We need the rear wall of a battery box worn in front of the belly. The box holds a 48 V lithium-ion pack and a small computer.

The wall drops into rebates in two corner posts. The rebates are 2 mm deep and 227 mm apart between their shoulders, and run 150 mm from the tray's floor to the lid. It is bonded there and carries no load beyond a push of the hand.

Two leads leave through it towards the frame behind. Their centres are 60 mm to either side of the middle and 102 mm above the tray's floor. They come with plugs fitted, the largest 16 by 8 mm. The box must not feed a fire or short a damaged lead. Make 30 a year.

A wall beside a lithium pack should insulate and put itself out, so I choose ABS of grade V0. Aluminium would be stiffer, but a chafed lead could short against it.

The sheet is 2 mm thick and fills the rebates flush. I cut it to 226.6 × 149.6 mm, 0.4 mm under the opening each way, so it drops in without force and leaves a gap for the adhesive.

The plugs set the holes. A 16 × 8 mm plug measures 17.9 mm across its corners, so both holes are 18 mm. They sit 60 mm either side of the middle and 27 mm above the panel's centre, which is 102 mm above the tray's floor.

With no bends, ribs or threads, the panel is routed from stock sheet and needs no mould. It must not be laser cut: ABS melts at the edge and gives off poisonous fumes, hydrogen cyanide among them.

The part in CadQuery (millimetres):

```python
"""Rear panel, lying flat. The origin is the middle of its rear face; X runs across, Y up and Z into the box.
Heights in BOX_HOLES and BOX_Z count from the tray's underside, 4 below its floor."""

import cadquery as cq

CABLE_HOLE = 18
BOX_HOLES = [(-60, 106), (60, 106)]  # battery lead, computer lead
TRAY_FLOOR = 4
POST = 12
POST_H = 150
POST_X = 116
POST_LIP = 3.5
PANEL_T = 2
BOX_Z = TRAY_FLOOR + POST_H / 2

result = (
    cq.Workplane("XY")
    .rect(2 * POST_X - POST + 2 * POST_LIP - 0.4, POST_H - 0.4)
    .pushPoints([(x, z - BOX_Z) for x, z in BOX_HOLES])
    .circle(CABLE_HOLE / 2)
    .extrude(PANEL_T)
)
```
